Each flank of a pipe crawler's hull has an open gear case. This part closes it and carries the outer bearings of two wheel axles. Datum: its inner face, midway between the axles; (lengthwise, up) in mm.

- Hull flank: ±190 long, −60 to 36 high, corner radii 62 below and 28 above. Case opening: within ±172, −51 to 28.5, ringed by an O-ring in the hull.
- M4 threads in the hull: (±35, 30), (±101, 30), (±166, 26), (±167, −37), (±105, −53.5), (±35, −54).
- Bearings, 35 outside, at (±130, 0), stand 9 out of the hull. They must slide free for service.
- Idler pins, 10 across, at (0, −12.3) and (±70.5, −12.3), stand 7 out.
- Seal carriers sit 12 out, over each axle: spigot 30 x 2.4, O-ring 30 x 1.5, four M3 screws on a 41 circle at 45°.
- Landing load 3.2 kN on one bearing; 1 bar inside; sewage outside.
- 300 a year, one piece for both flanks.

The bearings, pins and seals must line up with the hull, so this is a milled part: 6061 plate, 12 mm thick, with its seats cut from the inner face. It is symmetrical fore and aft, so it fits both flanks.

Each 35 mm bearing seat is 9 deep. The remaining 3 mm has a 30 mm bore, which is the bearing's shoulder and also centres the seal carrier. A groove 1.2 deep round its outer mouth takes the carrier's O-ring.

Between the seats the plate is pocketed to a 3 mm skin to save weight. At 1 bar over the pocket's 59 mm height, the skin sees about 0.1 x 59² / (2 x 3²) = 19 MPa. Full thickness stays round the pins and under the O-ring.

The twelve screws are countersunk, so nothing stands out to catch. Two M4 jacking threads at ±181.5, outside the O-ring, push the cover off its bearings and pins.

The model, in build123d:

```python
"""Side cover."""

from functools import cache
from math import cos, radians, sin, sqrt
from typing import NamedTuple
from build123d import *

UP = (0, 0, 1)
DOWN = (0, 0, -1)
PITCH = {2: 0.4, 2.5: 0.45, 3: 0.5, 4: 0.7, 5: 0.8, 6: 1, 8: 1.25}  # ISO 261 coarse
CLEARANCE = {2: 2.4, 2.5: 2.9, 3: 3.4, 4: 4.5, 5: 5.5, 6: 6.6, 8: 9}  # ISO 273 medium
SUNK_HEAD = 2.24  # ISO 10642 head, in thread diameters
BEARINGS = {"6000": (10, 26, 8), "6003": (17, 35, 10), "6004": (20, 42, 12), "6005": (25, 47, 12), "6802": (15, 24, 5), "6803": (17, 26, 5),
            "6902": (15, 28, 7), "7000": (10, 26, 8)}
GROOVES = {1.5: (2, 1.2), 2: (2.7, 1.5)}  # O-ring cord: groove width and depth
LEAD_IN = 0.5
WHEELBASE = 260
AXLE_Y = WHEELBASE / 2
HULL_TOP = 36
CHEEK_LOW = -60
BODY_HALF = 82
CHEEK_END = 190
NOSE_R = 28
CHIN_R = 62
SPLIT = 70
EDGE = 1.5
WELL_END = 103
WELL_TOP = 16
WELL_LOW = -43
WELL_R = 7.5
WELL_TONGUE = (146, -27)  # its end and top under each axle
SIDE_SCREWS = [(35, 30), (101, 30), (166, 26), (167, -37), (105, -53.5), (35, -54)]  # lengthwise, up; mirrored fore and aft
SIDE_COVER_T, SIDE_COVER_SKIN = BODY_HALF - SPLIT, 3
JACK_SCREW = (181.5, -14)  # threads that draw a side cover off its bearings
MODULE = 1.5
AXLE_TEETH = 34
IDLER_TEETH = 47
IDLER_PITCH = MODULE * IDLER_TEETH
IDLER_Z = -sqrt((MODULE * (AXLE_TEETH + IDLER_TEETH) / 2) ** 2 - (AXLE_Y - IDLER_PITCH) ** 2)
IDLERS = [(k * IDLER_PITCH, IDLER_Z) for k in (-1, 0, 1)]
PIN_D = 10
PIN_COLLAR = 14
PIN_OUT = 7
OUTER_BEARING_X = 69
SEAL_D = 30
SEAL_PCD = 41


class Holes(NamedTuple):
    """A set of like holes. at: (mouth, way out) of each; kind: drill, flat, fit or tap; mouth: its countersink's diameter."""
    at: list
    d: float
    depth: float
    kind: str = "drill"
    mouth: float = 0
    through: bool = False
    pitch: float = 0
    pointed: bool = False  # a reamed hole that ends in the drill's point

    @property
    def pilot(self):
        """Diameter and depth of what is drilled ahead of a tap or a small reamer."""
        if self.kind == "tap":
            return round(self.d - self.pitch + 0.01, 1), self.depth + 2 * self.pitch
        return round(self.d - 0.2, 1), self.depth + (0.1 if self.pointed else 0.8)


def tapped(at, m, depth, through=False, pitch=None):
    return Holes(at, m, depth, "tap", 0, through, pitch or PITCH[m])


def sunk(at, m, depth):
    return Holes(at, CLEARANCE[m], depth, mouth=round(SUNK_HEAD * m, 2), through=True)


def spotted(at, d, depth):
    return Holes(at, d, depth, "flat")


def seat(at, d, depth, through=False):
    return Holes(at, d, depth, "fit", d + 2 * (LEAD_IN if d > 6 else 0.3), through)


def ring_of(count, pcd, start=0):
    return [(pcd / 2 * cos(radians(start + 360 * k / count)), pcd / 2 * sin(radians(start + 360 * k / count))) for k in range(count)]


def level(z, points, way=UP):
    return [((x, y, z), way) for x, y in points]


def on(point, way, across=None):
    """The place whose z points along way, and its x along across."""
    return Location(Plane(point, x_dir=across, z_dir=way))


def sites(holes, below=0):
    return [on(point, way) * Pos(0, 0, -below) for point, way in holes.at]


def half_section(points):
    """A half section through (diameter, z) corners; a third number chamfers that corner."""
    with BuildSketch(Plane.XZ) as section:
        Polygon(*[(p[0] / 2, p[1]) for p in points], align=None)
        for p in points:
            if len(p) > 2:
                chamfer(section.vertices().sort_by_distance((p[0] / 2, p[1]))[0], p[2])
    return section.sketch


def drill(*sets):
    """Cuts sets of holes into the piece being built."""
    tools = []
    for h in sets:
        wall = [(h.mouth, 0), (h.d, (h.d - h.mouth) / 2)] if h.mouth else [(h.d, 0)]
        d, depth = h.pilot
        if (h.kind == "tap" or h.pointed) and not h.through:
            floor = [(d, -h.depth), (d, -depth), (0, -depth - 0.3 * d)]
        elif h.kind == "fit" and h.d < 8 and not h.through:
            floor = [(d, -h.depth), (d, -depth), (0, -depth)]
        else:
            floor = [(0, -h.depth)]
        tool = Solid.revolve(half_section([(0, 0), *wall, (h.d, -h.depth), *floor]).face(), 360, Axis.Z)
        tools += [place * tool for place in sites(h)]
    add(tools, mode=Mode.SUBTRACT)


def rounded_box(u0, u1, v0, v1, radius=0):
    with BuildSketch() as box:
        with Locations(((u0 + u1) / 2, (v0 + v1) / 2)):
            RectangleRounded(u1 - u0, v1 - v0, radius) if radius else Rectangle(u1 - u0, v1 - v0)
    return box.sketch


AXLES = [(-AXLE_Y, 0), (AXLE_Y, 0)]
SIDE_SCREW_SPOTS = [(k * y, z) for k in (-1, 1) for y, z in SIDE_SCREWS]
SEAL_SCREW_SPOTS = ring_of(4, SEAL_PCD, 45)
SEAL_GLAND = (SEAL_D + 2 * GROOVES[1.5][0], GROOVES[1.5][1])


def cheek_outline():
    with BuildSketch() as cheek:
        add(rounded_box(-CHEEK_END, CHEEK_END, CHEEK_LOW, HULL_TOP))
        fillet(cheek.vertices().group_by(Axis.Y)[0], CHIN_R)
        fillet(cheek.vertices().group_by(Axis.Y)[-1], NOSE_R)
    return cheek.sketch


def well_outline():
    with BuildSketch() as well:
        add(rounded_box(-WELL_END, WELL_END, WELL_LOW, WELL_TOP))
        add(rounded_box(-WELL_TONGUE[0], WELL_TONGUE[0], WELL_LOW, WELL_TONGUE[1]))
        fillet(well.vertices(), WELL_R)
        with Locations(*IDLERS):
            Circle(PIN_COLLAR / 2 + 2, mode=Mode.SUBTRACT)
    return well.sketch


COVER_BEARINGS = seat(level(0, AXLES, DOWN), BEARINGS["6003"][1], OUTER_BEARING_X + BEARINGS["6003"][2] - SPLIT)
COVER_PILOTS = Holes(level(0, AXLES, DOWN), SEAL_D, SIDE_COVER_T, "fit", through=True)
COVER_PINS = seat(level(0, IDLERS, DOWN), PIN_D, PIN_OUT + 1)
COVER_GLANDS = spotted(level(SIDE_COVER_T, AXLES), *SEAL_GLAND)
COVER_SCREWS = sunk(level(SIDE_COVER_T, SIDE_SCREW_SPOTS), 4, SIDE_COVER_T)
COVER_SEAL_TAPS = tapped(level(SIDE_COVER_T, [(y + u, v) for y, _ in AXLES for u, v in SEAL_SCREW_SPOTS]), 3, 6.5)
COVER_JACK_TAPS = tapped(level(SIDE_COVER_T, [(k * JACK_SCREW[0], JACK_SCREW[1]) for k in (-1, 1)]), 4, SIDE_COVER_T, True)


@cache
def make_side_cover():
    """Closes a gear case and carries the outer axle bearings. The same piece serves both sides."""
    with BuildPart() as cover:
        extrude(cheek_outline(), SIDE_COVER_T)
        chamfer(cover.edges().group_by(Axis.Z)[-1], EDGE)
        extrude(well_outline(), SIDE_COVER_T - SIDE_COVER_SKIN, mode=Mode.SUBTRACT)
        drill(COVER_BEARINGS, COVER_PILOTS, COVER_PINS, COVER_GLANDS, COVER_SCREWS, COVER_SEAL_TAPS, COVER_JACK_TAPS)
    return cover.part


result = make_side_cover()
```
